This is the face that customers bolt their grippers to, so it must follow ISO 9409-1-31.5-4-M5: a 40 mm spigot, a 20 mm recess, four M5 threads on Ø31.5 at 45° and a 5 mm pin hole at 0° on the same circle.

At the back it mounts on a gear's output, whose end lies 7 mm behind the tool face. The output is Ø35, with M3 threads 5.5 mm deep on Ø28 at ±75° and ±105°, and a slot for a 3 mm pin at 180°. The gear's fixed housing begins 3 mm further back.

Loads: 4 kg, centred 80 mm ahead and 80 mm off the axis, and 10 Nm of peak torque. Tools are changed often. Indoor use, 1,500 a year.

Only 7 mm separates the gear from the tool face, and the M5 threads must survive many tool changes. Steel C45 gives them that, so the flange is turned, drilled, tapped and blackened.

A 2 mm skirt behind the disc fits over the gear's 35 mm output and centres it, 1 mm clear of the fixed housing.

Four M3 screws enter from the front. Their 6.4 mm counterbores are 3.5 mm deep, which hides the heads below the tool face and leaves 3.5 mm of steel under them. An M3x8 then holds 4.5 mm in the gear. A pressed 3 mm pin at 180° sets the angle; alone, it would take 10 Nm / 14 mm = 0.7 kN, about 100 MPa in shear.

The recess is 5 mm deep, and the M5 threads go right through.

The model, in OpenSCAD:

```openscad
// Tool flange.
// ISO 9409-1-31.5-4-M5.

$fn = 96;
eps = 0.01;

CLEARANCE = 3.4;  // M3
PILOT_PLAY = 0.03;
DOWEL_GRIP = 0.025;
LEAD_IN = 0.5;

// J6 output
J6_OUT_D = 35;
J6_OUT_PCD = 28;
J6_OUT_ANGLES = [75, 105, 255, 285];

FLANGE_D = 40;
FLANGE_T = 7;
FLANGE_SKIRT = 2;
FLANGE_RECESS = [20, 5];  // diameter, depth
FLANGE_PCD = 31.5;
FLANGE_PIN = 5;
FLANGE_COUNTERBORE = 6.4;  // for the heads of the J6 output screws

J6_DOWEL_D = 3;
J6_DOWEL_ANGLE = 180;
TOOL_SCREW_D = 5;
BORE_D = 12;
RECESS_CHAMFER = 0.3;

r = (FLANGE_D - 0.02) / 2;
recess = FLANGE_RECESS[0] / 2;
depth = FLANGE_RECESS[1];
back = -FLANGE_T - FLANGE_SKIRT;
pilot = (J6_OUT_D + PILOT_PLAY) / 2;

// Holes on a bolt circle, from the front face down to floor.
module holes(pcd, angles, d, floor) {
    for (angle = angles)
        rotate([0, 0, angle])
            translate([pcd / 2, 0, floor])
                cylinder(d = d, h = eps - floor);
}

module body() {
    rotate_extrude()
        polygon([
            // outside
            [r - LEAD_IN, back],
            [r, back + LEAD_IN],
            [r, -LEAD_IN],
            [r - LEAD_IN, 0],
            // inside
            [recess + RECESS_CHAMFER, 0],
            [recess, -RECESS_CHAMFER],
            [recess, -depth],
            [BORE_D / 2, -depth],
            [BORE_D / 2, -FLANGE_T],
            [pilot, -FLANGE_T],
            [pilot, back + LEAD_IN],
            [pilot + LEAD_IN, back]
        ]);
}

difference() {
    body();

    // output screw heads
    holes(J6_OUT_PCD, J6_OUT_ANGLES, FLANGE_COUNTERBORE, -FLANGE_T / 2);
    // output screws
    holes(J6_OUT_PCD, J6_OUT_ANGLES, CLEARANCE, -FLANGE_T - 0.5);
    // J6 output dowel
    holes(J6_OUT_PCD, [J6_DOWEL_ANGLE], J6_DOWEL_D - DOWEL_GRIP, -FLANGE_T - 0.5);
    // tool screws
    holes(FLANGE_PCD, [45, 135, 225, 315], TOOL_SCREW_D, back - 1.6);
    // tool pin
    holes(FLANGE_PCD, [0], FLANGE_PIN + 0.01, back - 0.5);
}
```
